Cover for a spindle housing that moves up and down through an opening in a robot's head. It keeps flux splashes out of the joint between the housing and the plate on top of it.

Datum: spindle axis at the housing's lower face; x forward, z up. Left and right are as seen from the front, so left is -y. The housing is 71 mm high and 72 mm wide from x -25 to 6, then narrows to 43 mm at x 34. The plate above is 8 mm thick and slightly smaller.

M3 threads in the left side: x -28.5, z 7 and x -3, z 63. In the right: x -19, z 7 and x -3, z 63.

Behind x -25 a carrier plate, flush on the left at first, spreads outward from z 53 up. The opening clears the housing by 3.3 mm at the sides and 2.5 mm in front, screw heads included. A turning hub begins at z -7.

200 a year.

There are 3.3 mm at each side for sheet and screw heads. A 1 mm sheet with M3 button heads of 1.65 mm takes 2.65 mm and leaves 0.65 mm, so thicker sheet would soon rub.

It is steel, laser cut and bent four times round the housing's front, and open at the rear. It slides on from the front, and four screws hold it. The inside bend radius is 1.5 mm.

The cover runs from z -2 to 77. At the top it overlaps the joint at z 71 by 6 mm. At the bottom it hides the housing's edge and stays 5 mm above the hub.

Its sides reach back to x -32, which takes in the rear left thread. From z 50 up they are cut back to x -24, 1 mm ahead of the carrier plate where that spreads. The piece is small enough to be tumbled, then powder coated.

CAD program (build123d, mm):

```python
"""Slide cover. The origin lies 61 behind the spindle axis and 15 above the housing's lower face."""

import math
from collections import namedtuple
from build123d import *

Rail = namedtuple("Rail", "width height pitch stack gap block_w block_l along across deep")
RAIL_12 = Rail(12, 8, 25, 13, 3, 27, 34.7, 15, 20, 3.5)  # miniature profile rail 12
THIN = 1
BEND_R = 1.5
FRONT = (1, 0, 0)
FAR = (0, 1, 0)
NEAR = (0, -1, 0)
CLEARANCE = {3: 3.4, 4: 4.5, 5: 5.5, 6: 6.6, 8: 9}
COUNTERBORE = {3: 6.5, 4: 8, 5: 9.5, 8: 15}
BUTTON = "ISO7380"
Screws = namedtuple("Screws", "kind m length places")


def facing(way, *points):
    """Places whose z axis points the given way."""
    return [Plane(origin=p, x_dir=FAR if abs(way[0]) > 0.99 else None if 0 < abs(way[0]) else FRONT, z_dir=way).location for p in points]


def screws(kind, m, length, way, points, *more):
    """A set of screws: the heads bear at the points and look the given way."""
    return Screws(kind, m, length, facing(way, *points) + [p for w, ps in zip(more[::2], more[1::2]) for p in facing(w, *ps)])


HEAD_Y = 52
HEAD_PLATE_T = 10
SLIDE_NOSE, SLIDE_COVER_X, SLIDE_COVER_Z = ((67, 37), (96, 22)), 29, (-17, 62)
SLIDE_X = (HEAD_PLATE_T + RAIL_12.stack, 36)
SLIDE_COVER_SCREWS = screws(BUTTON, 3, 6, NEAR, [(x, -SLIDE_NOSE[0][1], z) for x, z in ((32.5, -8), (58, 48))], FAR, [(x, SLIDE_NOSE[0][1], z) for x, z in ((42, -8), (58, 48))])
SUB = Mode.SUBTRACT


def corner_arc(before, at, after, r):
    a, b = (before - at).normalized(), (after - at).normalized()
    half = math.radians(a.get_angle(b)) / 2
    return at + a * (r / math.tan(half)), at + (a + b).normalized() * (r / math.sin(half) - r), at + b * (r / math.tan(half))


def outline(*corners, r=0):
    """A sketch through corners (u, v), or (u, v, radius) where one is rounded otherwise than by r."""
    points = [Vector(c[0], c[1]) for c in corners]
    arcs = [corner_arc(points[k - 1], p, points[(k + 1) % len(points)], radius) if (radius := c[2] if len(c) > 2 else r) else (p,) for k, (p, c) in enumerate(zip(points, corners))]
    edges = []
    for arc, following in zip(arcs, arcs[1:] + arcs[:1]):
        if len(arc) > 1:
            edges.append(Edge.make_three_point_arc(*arc))
        if (arc[-1] - following[0]).length > 1e-6:
            edges.append(Edge.make_line(arc[-1], following[0]))
    face = Face(Wire(edges))
    return face if face.normal_at().Z > 0 else -face


def oblong(u, v, r=0):
    return outline((u[0], v[0]), (u[1], v[0]), (u[1], v[1]), (u[0], v[1]), r=r)


def mirrored(*corners):
    """Corners on the +v side, then the same on the -v side."""
    return [*corners, *[(c[0], -c[1], *c[2:]) for c in reversed(corners)]]


def folded(line, t, r=BEND_R):
    """The section of a bent sheet: metal of thickness t lies to the left of the line, and each bend has the inside radius r."""
    points = [Vector(*p) for p in line]
    lefts = [Vector(0, 0, 1).cross(b - a).normalized() for a, b in zip(points, points[1:])]
    this, other = [], []
    for k, p in enumerate(points):
        a, b = lefts[max(k - 1, 0)], lefts[min(k, len(lefts) - 1)]
        q, turn = p + (a + b) * (t / (1 + a.dot(b))), a.cross(b).Z
        radii = (0, 0) if abs(turn) < 1e-6 else (r + t, r) if turn > 0 else (r, r + t)
        this.append((p.X, p.Y, radii[0]))
        other.append((q.X, q.Y, radii[1]))
    return outline(*this, *reversed(other))


def prism(axis, sketch, span, mode=Mode.ADD, at=Location()):
    """Extrudes a sketch along "x" (drawn in y, z), "y" (drawn in x, z) or "z" (drawn in x, y)."""
    low, high = sorted(span)
    plane = Plane(at * {"x": Plane.YZ.offset(low), "y": Plane.XZ.offset(-high), "z": Plane.XY.offset(low)}[axis].location)
    extrude(plane.location * sketch, amount=high - low, dir=plane.z_dir, mode=mode)


def holes(places, d, depth, start=0, mode=SUB):
    """Holes along each place's -z, from `start` to `depth` below it."""
    with Locations(*[p * Pos(0, 0, -(start + depth) / 2) for p in places]):
        Cylinder(d / 2, depth - start, mode=mode)


def cleared(group, grip, sunk=0):
    """Clearance holes through `grip` under the heads, with counterbores if the heads are sunk."""
    holes(group.places, CLEARANCE[group.m], grip)
    if sunk:
        holes(group.places, COUNTERBORE[group.m], 0, -sunk)


def nose(rear, corners, inset=0, r=0):
    """A plan with two cut front corners, drawn in by `inset`."""
    (x0, y0), (x1, y1) = corners
    slope = math.atan2(y0 - y1, x1 - x0)
    return mirrored((rear, y0 - inset, 0), (x0 - inset * math.tan(slope / 2), y0 - inset, r), (x1 - inset, y1 - inset * math.tan(math.pi / 4 - slope / 2), r))


with BuildPart() as cover:
    prism("z", folded([c[:2] for c in reversed(nose(SLIDE_COVER_X, SLIDE_NOSE))], THIN), SLIDE_COVER_Z)
    prism("y", oblong((0, SLIDE_X[1] + 1), (35, 80), 1), (-HEAD_Y, HEAD_Y), SUB)
    cleared(SLIDE_COVER_SCREWS, THIN)

result = cover.part
```
